The operator's end of a crane's control box needs a panel for the supply switch and four speed and ramp controls. 60 boxes are built a year.

- Opening: 216 mm wide and 116 mm high, between the box's floor and its lid. The floor is bent up into the sides with a 2 mm inner radius.
- Floor and lid each have holes for two M4 screws, 80 mm to either side of the middle and 15 mm behind the panel's outer face. The panel also holds the lid down.
- Switch: 12 mm bush, body 29 × 17 mm.
- Controls: four potentiometers with 7 mm bushes, bodies 16.5 mm across, knobs 15 mm. Leave at least 15 mm between knobs.
- Hand loads only, dry use. Nuts cannot be reached once the box is closed.

Screws come from above and below, so the panel needs a flange at top and bottom: a U of sheet. I cut it from 2 mm 5052, which bends well at a 2 mm inner radius, and anodise it black.

It is 116 mm high, to fill the gap between floor and lid. It is only 212 mm wide, because a full-width panel would ride up on the floor's bends. The gap at each side is 2 mm.

The flanges are 22 mm deep. Clinch nuts, pressed into 5.4 mm holes 15 mm behind the face, sit clear of the bend and stay captive when the box is closed. They also tie floor and lid together through the panel.

All five controls lie in one row, 48 mm below the top edge. The knobs are 36 mm apart, which leaves 21 mm for fingers. The switch stands 46 mm from the nearest knob, so it is harder to knock by mistake.

The part in CadQuery (millimetres):

```python
"""Switch panel."""

import cadquery as cq

BOX_W = 220
BOX_H = 118
SHEET = 2
BEND_R = 2
PANEL_FLANGE = 22
PANEL_SCREW_IN = 15
PANEL_SCREW_Y = 80
CONTROLS_Z, CONTROL_KNOBS_Y, POWER_SWITCH_Y = -48, (-30, 6, 42, 78), -76


def channel(length, width, legs):
    """A U of sheet that stands on z = 0 and runs along x."""
    inside = (
        cq.Workplane("XY", origin=(0, 0, SHEET))
        .box(length, width - 2 * SHEET, legs - SHEET, centered=(True, True, False))
        .edges("|X and <Z")
        .fillet(BEND_R)
    )
    return (
        cq.Workplane("XY")
        .box(length, width, legs, centered=(True, True, False))
        .edges("|X and <Z")
        .fillet(BEND_R + SHEET)
        .cut(inside)
    )


PANEL_W, PANEL_H = BOX_W - 2 * (SHEET + BEND_R), BOX_H - SHEET


def end_panel(holes):
    """Its outer face lies on z = 0, with x across the box and y up; holes are (x, height below the top, diameter)."""
    panel = channel(PANEL_W, PANEL_H, PANEL_FLANGE)
    for x, z, d in holes:
        panel = panel.cut(cq.Workplane("XY").center(x, z + PANEL_H / 2).circle(d / 2).extrude(SHEET))
    # clinch nuts
    nuts = (
        cq.Workplane("XZ")
        .pushPoints([(x, PANEL_SCREW_IN) for x in (-PANEL_SCREW_Y, PANEL_SCREW_Y)])
        .circle(5.4 / 2)
        .extrude(PANEL_H / 2, both=True)
    )
    return panel.cut(nuts)


result = end_panel([(-POWER_SWITCH_Y, CONTROLS_Z, 12.5), *[(-y, CONTROLS_Z, 7.3) for y in CONTROL_KNOBS_Y]])
```
